A small survey catamaran has cross sleeves through its hulls, and the tie rods that hold the hulls to the bridge run inside them. Where a sleeve passes the hull's inner skin, something has to join the two and keep water out.

- Sleeve: 14 mm outside diameter, square to the skin, running on into the hull.
- Skin: formed ASA, 2 to 3.8 mm thick, with a 14.2 mm hole; flat for 30 mm around the hole's centre.
- The part sits inside the hull. Allow a 0.15 mm glue line on skin and sleeve.
- Load: 296 N across the sleeve in a hard landing. The tie rod's clamping force stays in the sleeve.
- Fresh water, 0 to 45 °C, permanently tight.
- The sleeve is pushed through after the hull is closed, so it must find its way in blind.
- 40 a year.

The skin's own edge offers only 2 to 3.8 mm of glue length to the sleeve, too little to trust as a permanent seal. I give each neighbour a broad face instead. A 50 mm flange laps about 17 mm onto the skin all round, and a hub 22 mm across grips the sleeve over about 14 mm. The 296 N spread over the flange's 1,765 mm² is under 0.2 MPa.

The flange thins from 3 mm near the hub to 2 mm at the rim, so its stiffness fades out toward the thin skin. A cone joins flange and hub. The bore is 14.3 mm, which leaves the glue line, and 0.8 mm chamfers at both ends lead the sleeve in.

It is printed in PA12: forty a year don't pay for a mould, and the part needs no machining. The bonding faces are abraded and primed.

The part in FreeCAD (millimetres):

```python
"""Inner doubler."""

import FreeCAD as App
import Part
from FreeCAD import Vector

BOND = 0.15  # glue line
SLEEVE_D = 14
DOUBLER_D, DOUBLER_T, DOUBLER_HUB, DOUBLER_L, DOUBLER_BORE = 50, 3, 22, 16, SLEEVE_D + 2 * BOND
CHAMFER = 0.8

rim, hub, bore = DOUBLER_D / 2, DOUBLER_HUB / 2, DOUBLER_BORE / 2
points = [
    (bore + CHAMFER, 0),
    (rim, 0),
    (rim, 1 - DOUBLER_T),
    (hub + 3, -DOUBLER_T),
    (hub, -DOUBLER_T - 3),
    (hub, -DOUBLER_L),
    (bore + CHAMFER, -DOUBLER_L),
    (bore, -DOUBLER_L + CHAMFER),
    (bore, -CHAMFER),
]
profile = Part.Face(Part.makePolygon([Vector(x, 0, z) for x, z in points + points[:1]]))
boss = profile.revolve(Vector(0, 0, 0), Vector(0, 0, 1), 360)

result = boss
Part.show(result)
```
